We need a carrier for the electronics of an uncrewed boat, one each, twelve a year.

Datum: x aft from the bow, y to starboard, in mm. It stands on four rubber mounts with M8 threads, 40 across, at x 2,350 and 2,950, y 250 and 650. Four cases stand on it, each with M5 threads in its base, placed by centre and hole pitch (x by y):
- computer, 5.5 kg: 2530, 570; 256 by 146
- radio unit, 2.4 kg: 2510, 340; 216 by 116
- inertial unit, 0.35 kg: 2810, 590; 66 by 46
- control box, about 2 kg: 2810, 400; 80 by 128

There is 30 of free height under it. The loaded carrier is lowered through a hatch about 1,040 by 700. Landings reach 4.7 g. The bay is dry but salty.

A flat plate is enough here. I take 4 mm 5052-H32, 740 by 470 with corners rounded to 20. That carries all four cases, reaches past the mounts, and goes through the hatch with room for hands.

The cases weigh about 10 kg and the plate 3.7. At 4.7 g that makes 630 N. Spread over the 600 between the mounts, it bends the plate with 630 × 600 / 8 = 47 N m. On 470 × 4² / 6 = 1,250 mm³ that is 38 MPa, well below what unwelded 5052-H32 stands.

All holes are cut by laser with the outline: four of 9 for the mounts' M8 screws, and sixteen of 5.5 for the cases. The M5 screws come from below, where their low heads clear the free height easily. The cases can therefore be fitted and wired on a bench, and the whole carrier lowered in and held by four screws.

The part in CadQuery (millimetres):

```python
"""Equipment tray."""

import cadquery as cq

PLATE = 4
RIVET_NUT_HEAD = (1.5, 15)
FLOOR_Z = 440
RAIL_YS = (250, 650, -250, -650)
RAIL_H = 80
RAIL_TOP = FLOOR_Z + RAIL_H
EQUIPMENT_X, EQUIPMENT_Y, BOBBIN_H = (2260, 3000), (215, 685), 30
EQUIPMENT_Z = RAIL_TOP + RIVET_NUT_HEAD[0] + BOBBIN_H + PLATE
BOX_FEET = (80, 128)
COMPUTER = (280, 170, 90)
RADIO = (240, 140, 60)
INERTIAL = (90, 70, 40)
CLEAR = {3: 3.4, 4: 4.5, 5: 5.5, 6: 6.6, 8: 9, 10: 11, 12: 13.5, 16: 17.5}


def grid(at, length, width):
    return [(at[0] + x * length / 2, at[1] + y * width / 2) for x in (-1, 1) for y in (-1, 1)]


BOBBINS = [(x, y) for x in (2350, 2950) for y in RAIL_YS[:2]]
CONTROL_AT, COMPUTER_AT, RADIO_AT, INERTIAL_AT = (2810, 400), (2530, 570), (2510, 340), (2810, 590)
CASE_SCREWS = [
    *(
        spot
        for place, size in ((COMPUTER_AT, COMPUTER), (RADIO_AT, RADIO), (INERTIAL_AT, INERTIAL))
        for spot in grid(place, size[0] - 24, size[1] - 24)
    ),
    *grid(CONTROL_AT, *BOX_FEET),
]

tray = (
    cq.Workplane("XY", origin=(sum(EQUIPMENT_X) / 2, sum(EQUIPMENT_Y) / 2, EQUIPMENT_Z))
    .rect(EQUIPMENT_X[1] - EQUIPMENT_X[0], EQUIPMENT_Y[1] - EQUIPMENT_Y[0])
    .extrude(-PLATE)
    .edges("|Z")
    .fillet(20)
    .faces(">Z")
    .workplane(origin=(0, 0, EQUIPMENT_Z))
    .pushPoints(BOBBINS)
    .hole(CLEAR[8], PLATE)
    .faces(">Z")
    .workplane(origin=(0, 0, EQUIPMENT_Z))
    .pushPoints(CASE_SCREWS)
    .hole(CLEAR[5], PLATE)
)

result = tray
```
